When a drone's battery packs are changed they slide backward on a tray, and must stop before they hit a circuit board. Please design that stop.

Datum: the tray's top, with x 0 at the stop's mid-plane, positive forward, and y 0 on the centreline.
- Packs: two, 1.38 kg each, 75 wide and 60 high with 5 mm rounded edges, centred on y ±48. In normal use they come back to x 6, then lift straight up.
- Circuit board: its front edge is at x −5.
- Side rails: 2 mm thick, 16 high, at y ±88.5 to ±90.5, ending at x 1.
- Tray: 2 mm thick, with slots 16.2 × 2.2 mm at y ±50, long side across the aircraft.

A careless push is taken as 30 N. We build 60 a year.

Only 6 mm lies between the rails' ends and the circuit board, so the stop is a thin upright strip: 2 mm birch plywood, laser-cut and varnished. It leaves 5 mm to the packs in normal use and 4 mm to the board.

It is 181 mm long, so it closes the ends of both rails. It is 16 mm high like them: well above the packs' rounded lower edge, yet low enough to lift a pack over. The top corners have a 4 mm radius for hands and leads.

Two tenons, 16 mm wide and 2 mm deep, fill the tray's thickness and are glued. Each pack stands in front of one tenon, which takes nearly all of its push. With 30 N at the top edge, that tenon sees 30 × 16 / (16 × 2² / 6) = 45 MPa in bending, before the glue along the foot helps. Birch plywood bears 60 MPa or more along its face grain, but with three plies only 10 to 20 across it, so the strip must be cut with its face grain upright, not lengthwise.

CAD program (FreeCAD, mm):

```python
"""Pack fence. Ends the packs' way ahead of the power board.

Drawn with its length along x, which is the brief's y; z 0 is the tray's top.
"""

import FreeCAD as App
import Part
from FreeCAD import Vector

PLY = 2
PACK = (190, 75, 60)
PACK_Y = 48
PACK_PLAY = 3
PACK_SIDE = PACK_Y + PACK[1] / 2 + PACK_PLAY
RAIL_H = 16
FENCE_TENONS = (-50, 50)
TENON_L = 16

first = -PACK_SIDE - PLY
last = PACK_SIDE + PLY

board_on_edge = Part.makeBox(last - first, PLY, RAIL_H, Vector(first, -PLY / 2, 0))
top_corners = [
    e for e in board_on_edge.Edges
    if e.CenterOfMass.z > RAIL_H - 0.01 and e.Length < PLY + 0.01
]
board_on_edge = board_on_edge.makeFillet(4, top_corners)

tenons = [
    Part.makeBox(TENON_L, PLY, 2 * PLY, Vector(x - TENON_L / 2, -PLY / 2, -PLY))
    for x in FENCE_TENONS
]

result = board_on_edge.multiFuse(tenons).removeSplitter()
Part.show(result)
```
